On a spray drone's landing gear, pairs of parallel legs need tying together. The legs are 20 mm tubes, 132 mm apart between axes; use the midpoint between them as datum, with z along the legs. An M4 bolt in a 6 mm spacer tube, 27 mm long, crosses each leg square to the plane of the pair, at z 0. Its ends bear on neighbouring parts 13.5 mm either side of the leg's axis, among them the spray tank, so nothing may stand out further there. When a runner drags in a landing, the legs try to lean over like a parallelogram, and that puts up to 20 N m into each end of your part. It is splashed with water and fertiliser. Two pairs of legs with two ties each make 12,000 a year.

Racking bends the tie in the plane of the legs, so I make the bar taller than wide: 18 by 14 mm. Four pockets from above and four from below leave side walls of about 2.7 mm, cross ribs of 2.6 mm and a web at mid-height. Even walls like these mould without sink marks; only between the end pockets and the legs' bores, and behind the flats for the bolts, is there 4 to 5 mm before reaming, where a faint sink does no harm. At the sleeve's edge the moment is down to 16 N m, which gives just under 60 MPa, against roughly 110 MPa for damp PA6-GF30.

Each end is a sleeve 24 mm high round the leg, with flats 13.5 mm from its axis. The spacer is as long as the sleeve is wide over the flats, so it takes the bolt's force and the plastic isn't crushed. The 6.2 mm holes for it are drilled in a jig. Racking turns the sleeve about this bolt, so only the bore can hold the leg upright. A bore left as moulded is too loose: with 20.2 mm at mid-height, its draft makes 20.5 mm at the ends, and the leg leans 1.3° before it bites. So I core it to 19.6 mm at mid-height, which gives 19.9 mm at the ends, and have it reamed to 20.1 mm right through. That leaves 0.05 mm a side in 12 mm, or about 0.2°. Everything moulded drafts both ways from mid-height, where the mould parts, and the bar's roots at the sleeves are rounded.

The model, in CadQuery:

```python
"""Rung."""

import math
import cadquery as cq

DRAFT = 1  # mouldings
LEG_Y = 66
LEG_D = 20
SLEEVE_WALL, SLEEVE_PLAY, BOLT_FLAT = 2.6, 0.2, 13.5
SPACER_D = 6
RUNG_H = 24
RUNG_BAR = (14, 18)
RUNG_POCKETS = 4
RUNG_FILLET, RUNG_ROOT_FILLET = 1.4, 0.7  # half its wall in the pockets, a quarter at the sleeves
RUNG_REAMED = 20.1  # the legs' bores: finished right through, so that the legs lean by no more than about 0.2°


def tan(degrees):
    return math.tan(math.radians(degrees))


def post(d, length, draft):
    """A round post that narrows by its draft from its foot."""
    return (
        cq.Workplane("XZ")
        .polyline([(0, 0), (d / 2, 0), (d / 2 - length * tan(draft), length), (0, length)])
        .close()
        .revolve(360, (0, 0), (0, 1))
    )


def upper_block(size, height, draft):
    """A rectangular pad that narrows upwards by its draft."""
    return cq.Workplane("XY").rect(*size).extrude(height, taper=draft)


def lower_block(size, height, draft):
    """A rectangular pad that narrows downwards by its draft."""
    narrowing = 2 * height * tan(draft)
    return (
        cq.Workplane(cq.Plane(origin=(0, 0, 0), xDir=(1, 0, 0), normal=(0, 0, -1)))
        .rect(*size)
        .workplane(offset=height)
        .rect(size[0] - narrowing, size[1] - narrowing)
        .loft()
    )


LEG_SLEEVE = LEG_D + 2 * SLEEVE_WALL + 2 * SLEEVE_PLAY

width, height = RUNG_BAR
pitch = (2 * LEG_Y - LEG_SLEEVE) / RUNG_POCKETS

pockets = (
    cq.Workplane("XY")
    .workplane(offset=-height / 2)
    .placeSketch(cq.Sketch().rect(width - 5.4, pitch - 2.6).vertices().fillet(1.8))
    .extrude(height / 2 - 1.3, taper=DRAFT)
    .faces(">Z")
    .edges()
    .fillet(RUNG_FILLET)
    .mirror("XY", union=True)
)

# sleeves with two flats for their cross bolts, with draft both ways from the middle
half_sleeve = post(LEG_SLEEVE, RUNG_H / 2, DRAFT)
sleeve_parts = [
    half_sleeve,
    half_sleeve.rotate((0, 0, 0), (0, 1, 0), 180),
    upper_block((2 * BOLT_FLAT, 10), RUNG_H / 2, 0.6),
    lower_block((2 * BOLT_FLAT, 10), RUNG_H / 2, 0.6),
]
sleeves = cq.Workplane("XY")
for y in (LEG_Y, -LEG_Y):
    for part in sleeve_parts:
        sleeves = sleeves.add(part.translate((0, y, 0)))


def at_root(edge):
    """Whether an edge lies where the bar meets the sleeves."""
    c = edge.Center()
    return abs(c.x) < width / 2 + 1 and LEG_Y - LEG_SLEEVE / 2 < abs(c.y) < LEG_Y and abs(c.z) < height / 2 + 1


rung = (
    upper_block((width, 2 * LEG_Y), height / 2, DRAFT)
    .union(lower_block((width, 2 * LEG_Y), height / 2, DRAFT))
    .union(sleeves)
    .edges()
    .filter(at_root)
    .fillet(RUNG_ROOT_FILLET)
)

for i in range(RUNG_POCKETS):
    rung = rung.cut(pockets.translate((0, (i - (RUNG_POCKETS - 1) / 2) * pitch, 0)))

bores = (
    cq.Workplane("XY")
    .workplane(offset=-RUNG_H)
    .pushPoints([(0, LEG_Y), (0, -LEG_Y)])
    .circle(RUNG_REAMED / 2)
    .extrude(2 * RUNG_H)
)
cross_holes = (
    cq.Workplane("YZ")
    .workplane(offset=-BOLT_FLAT - 1)
    .pushPoints([(LEG_Y, 0), (-LEG_Y, 0)])
    .circle((SPACER_D + 0.2) / 2)
    .extrude(2 * BOLT_FLAT + 2)
)

result = rung.cut(bores).cut(cross_holes)
```
